- Floor of a drone's slide-in battery pack. It must lock the pack of about 40 g in the craft, and let finger and thumb free it and draw it out to the rear.
- Datum: the pack's front end and underside, on its centreline; x to the rear, z up, in mm.
- Case above: 72.5 x 31 outside, corner radius 1.5, inner side faces 14.5 from the centreline. It stands at z 1, is of the same plastic as the floor and is welded to it ultrasonically.
- Cell: 52 x 28 x 11, its long edges rounded by 2, 33 g, centre at x 45, taped down with its underside at z 1.5.
- Charging board: 14 x 28, centre at x 8.4, underside at z 2.2.
- Craft's rear wall: x 67.3 to 68.3, with a notch 17.4 wide whose sill is at z −4.75. Below the pack there is free room to z −7.9 from x 50 rearward, between the two rails that the pack slides on, which stand at y ±10 to ±11.
- The lithium cell calls for a flame-retardant enclosure.
- 200,000 packs a year.

Beside a lithium cell I want a plastic that resists flame and still flexes as a latch, so the lid is flame-retardant PC-ABS, injection moulded.

The floor is a closed 1.0 mm plate. The latch hangs under it as a tongue 16 mm wide and 24.5 mm long, 1.8 mm thick at its root. Its barb, 1.1 mm deep, has a ramp in front that rides over the sill as the pack goes in, and a square face that catches behind the wall. A slide in the mould, drawn to the rear, forms the gap of about 2.8 mm between floor and latch. The floor above is the latch's stop, so it can't be bent too far.

Floor and latch both run 6 mm past the case and are ridged, so one pinch frees the barb and grips the pack. Two bearers lift the charging board to z 2.2, and four small lips locate the case from inside.

The part in CadQuery (millimetres):

```python
"""Battery lid. The pack's closed floor. Under it hangs the latch, whose barb catches behind the craft's rear wall. Floor and latch both stand out
behind the tail and are ridged: finger and thumb pinch them together and draw the pack.
x = 0 lies 9.5 behind the pack's front end, so the brief's x is 9.5 more than x here; z = 0 is the pack's underside, as in the brief."""

import math
import cadquery as cq

WALL = 1.0
DRAFT = 1.0
BORE_DRAFT = 0.6
TUB_REAR = 59
PACK_X, PACK_HALF, PACK_WALL = (-9.5, 63), 15.5, 1.0
LATCH_ROOT, LATCH_END, LATCH_HALF, LATCH_GAP, LATCH_THICK, LATCH_BARB = 44.5, 69, 8, 2.8, 1.8, 1.1
CHARGER, CHARGER_X = (14, 28, 0.8), -1.1

LATCH_LOW = -LATCH_GAP - LATCH_THICK  # the latch's underside, from the pack's
CHARGER_Z = PACK_WALL + 1.2
BEARER_Y = 7

catch, open_by = TUB_REAR - WALL - 0.4, (LATCH_END - LATCH_ROOT) * math.tan(math.radians(BORE_DRAFT))
grip = (
    cq.Sketch()
    .polygon([(LATCH_ROOT - 2, -LATCH_HALF), (LATCH_END, -LATCH_HALF), (LATCH_END, LATCH_HALF),
              (LATCH_ROOT - 2, LATCH_HALF), (LATCH_ROOT - 2, -LATCH_HALF)])
    .vertices(">X")
    .fillet(2)
)

latch = (
    cq.Workplane("XZ")
    .polyline([(LATCH_ROOT - 2, 0), (LATCH_ROOT - 1.9, LATCH_LOW), (catch - 3.6, LATCH_LOW), (catch - 0.7, LATCH_LOW - LATCH_BARB),
               (catch, LATCH_LOW - LATCH_BARB), (catch, LATCH_LOW), (LATCH_END, LATCH_LOW), (LATCH_END, -LATCH_GAP - open_by),
               (LATCH_ROOT, -LATCH_GAP), (LATCH_ROOT, -open_by), (LATCH_END, 0)])
    .close()
    .extrude(2 * LATCH_HALF, both=True)
)
for x, z, radius in ((LATCH_ROOT - 1.9, LATCH_LOW, 1.5), (LATCH_ROOT, -LATCH_GAP, 0.6), (LATCH_ROOT, -open_by, 0.4)):
    latch = latch.edges(cq.selectors.NearestToPointSelector((x, 0, z))).fillet(radius)
latch = latch.intersect(cq.Workplane("XY").placeSketch(grip).extrude(LATCH_LOW - 2, taper=BORE_DRAFT))

lid = (
    cq.Workplane("XY")
    .box(PACK_X[1] - PACK_X[0], 2 * PACK_HALF, PACK_WALL, centered=(False, True, False))
    .edges("|Z")
    .fillet(1.5)
    .translate((PACK_X[0], 0, 0))
    .union(cq.Workplane("XY").placeSketch(grip).extrude(PACK_WALL))
    .union(latch)
)

ridge = cq.Sketch().rect(1, 2 * LATCH_HALF - 4).vertices().fillet(0.4)
for z, way, ridges in ((LATCH_LOW, -1, 4), (PACK_WALL, 1, 3)):
    for n in range(ridges):
        lid = lid.union(
            cq.Workplane("XY", origin=(LATCH_END - 1 - 2 * n, 0, z)).placeSketch(ridge).extrude(way * 0.5, taper=DRAFT)
        )

# Bearers of the charging board, and lips that locate the case
bearers = (
    cq.Workplane("XY", origin=(0, 0, PACK_WALL))
    .pushPoints([(CHARGER_X, -BEARER_Y), (CHARGER_X, BEARER_Y)])
    .rect(CHARGER[0] - 1, 1.1)
    .extrude(CHARGER_Z - PACK_WALL, taper=DRAFT)
)
lip_y = PACK_HALF - PACK_WALL - 0.6
lips = (
    cq.Workplane("XY", origin=(0, 0, PACK_WALL))
    .pushPoints([(x, y) for x in (14, 54) for y in (-lip_y, lip_y)])
    .rect(8, 1)
    .extrude(0.8, taper=DRAFT)
)

result = lid.union(bearers).union(lips)
```
